This is the inner lid of a glass coffee press. It rests on the glass rim, screens the spout when turned one way and strains the pour when turned the other.

Heights count from the rim.
- Glass: bore 95 ±0.5 mm, rim 99 mm outside, spout 35 mm wide and 15 mm deep. Stay within 25 mm below the rim.
- A steel cap covers the lid: 101 mm inside, inner corner radius 2 mm, straight wall up to 3.6 mm, then a dome sloping in at 15°. Its centre is 13.5 mm up inside. It brings 100 N down to the rim and must stay centred, cold or 65 K warmer.
- A guide sleeve, 7.8 mm across at most, passes down the axis to 6 mm below the rim. Its barbs hook upward at 2.6 mm below, and spread to 9.2 mm.
- The sleeve's key, 2 mm wide, reaches 5.2 mm from the axis at heights 10.1 to 13.6 mm, 105° clockwise from the strainer's middle, seen from above.

Water and steam at 97 °C. 100,000 a year.

Hot water, fine slots and a snap ledge in one piece point to moulded polypropylene. In 65 K it outgrows steel by 50 × 65 × 114 × 10⁻⁶ = 0.37 mm a side, so the flange is 100.2 mm across and leaves 0.4 mm in the cap. The flange's raised rim follows the cap's corner and takes its push directly over the glass. Two notches in it drain the space beneath the cap.

The skirt is 91.4 mm across and turns freely even in the smallest bore; the price is a loose screen. Thirty slots, 1 mm wide, all run parallel, so one slide forms them. The skirt is 16.5 mm deep, but dips by 4.5 mm under the middle slots so that they reach below the spout with a rail still beneath them.

In the middle, an 8 mm bore ends in a ledge 2.6 mm below the rim. The 9.5 mm mouth under it gives the spread barbs room. A notch in the post takes the key. Draft is 0.7°.

CAD program (FreeCAD, mm):

```python
"""Lid liner."""

import FreeCAD as App
import Part
from FreeCAD import Vector
from math import asin, cos, degrees, hypot, radians, sin, tan

BEAKER_D = 95  # the bore of a 1 litre press glass
CAP_T = 0.5
LID_D = 102
CAP_RIM = 3.6
CAP_CORNER = 2.5
DOME_H = 12.5
CAP_H = 14
CORNER_X = LID_D / 2 - CAP_CORNER
DOME_R = (CORNER_X**2 + (DOME_H - CAP_RIM)**2 - CAP_CORNER**2) / (2 * (DOME_H - CAP_RIM - CAP_CORNER))
DOME_SLOPE = degrees(asin(CORNER_X / (DOME_R - CAP_CORNER)))
WALL, DRAFT, ROOF, ROOT_R = 1.6, 0.7, 1, 0.5
GROWTH = 0.4  # a side: room in the cap for the liner, which grows 0.37 more than the steel in 65 K
SEAT_D = LID_D - 2 * (CAP_T + GROWTH)  # the cap lies on the flange's raised rim, which takes the push at the end of the stroke
RIM_T, DRAIN_W = 1.9, 6  # a notch in each side of that rim lets water out from under the cap
SKIRT_D, SKIRT_H, SKIRT_ROOT, SKIRT_EDGE = BEAKER_D - 3.6, 16.5, 1.9, 0.5  # turns freely in the press glass
DIP, DIP_W, DIP_BELLY, RAIL = 4.5, 40, 24, 3.5
SLOTS, SLOT_PITCH, SLOT_W, SLOT_TOP, SLOT_CORNER = 30, 2, 1, 1.7, 0.4
BOSS_D, BOSS_END_D, BOSS_H, BOSS_EDGE, BOSS_MOUTH = 12, 11.2, 6, 0.5, 9.5
POST_D, POST_H, BORE_D, LEDGE = 11.6, 12.5, 8, 2.6  # post, bore and ledge for the bush
BUSH_TURN = 75
PINCH = 0.4  # the guide sleeve has a collar on top of the cap, and its barbs pull the ledge up so far: the liner's roof gives, and holds the cap on its rim with 5 N
KEY_W = 2
KEY_H = 3.5
KEY_PLAY = 0.15
BUTTON_Z = CAP_H - PINCH


def at(x, z):
    return Vector(x, 0, z)


def tangent_arc(start, end, tangent):
    """An arc that leaves its start along the unit vector tangent."""
    chord = end - start
    along = chord * (1 / chord.Length)
    middle = start + (tangent + along) * (chord.Length / (2 * (1 + tangent.dot(along))))
    return Part.Arc(start, middle, end).toShape()


def nearest_circle(shape, x, z):
    """The full circular edge that passes nearest to a point of the section."""
    circles = [edge for edge in shape.Edges if len(edge.Vertexes) == 1]
    return min(circles, key=lambda edge: edge.Vertexes[0].Point.distanceToPoint(at(x, z)))


def keyway(reach):
    """The notch for the bush's key, as it lies in the lid."""
    width = KEY_W + 2 * KEY_PLAY
    notch = Part.makeBox(reach, width, KEY_H, Vector(0, -width / 2, BUTTON_Z - KEY_H - 2 * PINCH))
    return notch.rotated(Vector(0, 0, 0), Vector(0, 0, 1), BUSH_TURN + 90)


def under_wave(level):
    """Seen from the front: all that lies below the skirt's edge, or a line that runs beside it."""
    turn = level - DIP * (1 - DIP_BELLY / DIP_W)
    wave = [
        tangent_arc(at(DIP_W / 2, level), at(DIP_BELLY / 2, turn), Vector(-1, 0, 0)),
        Part.Arc(at(DIP_BELLY / 2, turn), at(0, level - DIP), at(-DIP_BELLY / 2, turn)).toShape(),
        tangent_arc(at(-DIP_W / 2, level), at(-DIP_BELLY / 2, turn), Vector(1, 0, 0)),
    ]
    rest = Part.makePolygon([
        at(-DIP_W / 2, level),
        at(-LID_D, level),
        at(-LID_D, -LID_D),
        at(LID_D, -LID_D),
        at(LID_D, level),
        at(DIP_W / 2, level),
    ])
    return Part.Face(Part.Wire(wave + rest.Edges)).extrude(Vector(0, -LID_D, 0))


def strainer():
    """The slots, seen from the front. They end on a rail that follows the skirt's edge."""
    below = under_wave(RAIL - SKIRT_H)
    depth = SKIRT_D / 2
    slots = []
    for i in range(SLOTS):
        x = (i - (SLOTS - 1) / 2) * SLOT_PITCH
        corner = Vector(x - SLOT_W / 2, -BOSS_D - depth, -SLOT_TOP - 2 * SKIRT_H)
        slot = Part.makeBox(SLOT_W, depth, 2 * SKIRT_H, corner).cut(below)
        long_edges = [edge for edge in slot.Edges if edge.BoundBox.YLength > depth / 2]
        slots.append(slot.makeFillet(SLOT_CORNER, long_edges))
    return Part.makeCompound(slots)


lean, top, foot = tan(radians(DRAFT)), POST_H, -SKIRT_H - DIP - 1
outer, inner, deck = SKIRT_D / 2, SKIRT_D / 2 - SKIRT_ROOT, ROOF + WALL

nest_r = CAP_CORNER - CAP_T
seat_top = CAP_RIM + GROWTH * tan(radians(DOME_SLOPE))
nest_x = SEAT_D / 2 - nest_r + nest_r * sin(radians(DOME_SLOPE))
nest_top = seat_top + nest_r * cos(radians(DOME_SLOPE))
seat = [
    Part.LineSegment(at(outer, 0), at(SEAT_D / 2 - ROOT_R, 0)).toShape(),
    tangent_arc(at(SEAT_D / 2 - ROOT_R, 0), at(SEAT_D / 2, ROOT_R), Vector(1, 0, 0)),
    Part.LineSegment(at(SEAT_D / 2, ROOT_R), at(SEAT_D / 2, seat_top)).toShape(),
    tangent_arc(at(SEAT_D / 2, seat_top), at(nest_x, nest_top), Vector(0, 0, 1)),
]
profile = Part.makePolygon([
    at(nest_x, nest_top),
    at(SEAT_D / 2 - RIM_T + 0.1, nest_top),
    at(SEAT_D / 2 - RIM_T, WALL),
    at(outer, WALL),
    at(outer - ROOF, deck),
    at(POST_D / 2 + lean * (top - deck), deck),
    at(POST_D / 2, top),
    at(BORE_D / 2 + lean * (top + LEDGE), top),
    at(BORE_D / 2, -LEDGE),
    at(BOSS_MOUTH / 2 - lean * (BOSS_H - LEDGE), -LEDGE),
    at(BOSS_MOUTH / 2, -BOSS_H),
    at(BOSS_END_D / 2, -BOSS_H),
    at(BOSS_D / 2, ROOF),
    at(inner, ROOF),
    at(inner + lean * (ROOF - foot), foot),
    at(outer + lean * foot, foot),
    at(outer, 0),
])
section = Part.Face(Part.Wire(seat + profile.Edges))

liner = section.revolve(Vector(0, 0, 0), Vector(0, 0, 1), 360)
liner = liner.makeFillet(BOSS_EDGE, [nearest_circle(liner, BOSS_END_D / 2, -BOSS_H)])
roots = [(BOSS_D / 2, ROOF), (inner, ROOF), (outer, 0), (SEAT_D / 2 - RIM_T, WALL), (outer, WALL), (POST_D / 2, deck)]
liner = liner.makeFillet(ROOT_R, [nearest_circle(liner, x, z) for x, z in roots])

liner = liner.cut(Part.makeBox(LID_D, LID_D, 2 * DIP, Vector(-LID_D / 2, 0, -SKIRT_H - 2 * DIP)))

# the skirt's edge, which dips under the strainer
liner = liner.cut(under_wave(-SKIRT_H)).removeSplitter()
skirt_edges = [
    edge
    for edge in liner.Edges
    if edge.CenterOfMass.z < 0.01 - SKIRT_H
    and all(hypot(vertex.X, vertex.Y) > outer - WALL / 2 for vertex in edge.Vertexes)
]
liner = liner.makeFillet(SKIRT_EDGE, skirt_edges)
liner = liner.cut(strainer())

flare = CAP_H * tan(radians(5))
for x in (SEAT_D / 2, -SEAT_D / 2):
    start = x - 1.5 * RIM_T
    drain = Part.makePolygon([
        Vector(start, -DRAIN_W / 2, WALL),
        Vector(start, DRAIN_W / 2, WALL),
        Vector(start, DRAIN_W / 2 + flare, WALL + CAP_H),
        Vector(start, -DRAIN_W / 2 - flare, WALL + CAP_H),
        Vector(start, -DRAIN_W / 2, WALL),
    ])
    liner = liner.cut(Part.Face(drain).extrude(Vector(3 * RIM_T, 0, 0)))

liner = liner.cut(keyway(POST_D))

result = liner.removeSplitter()
Part.show(result)
```
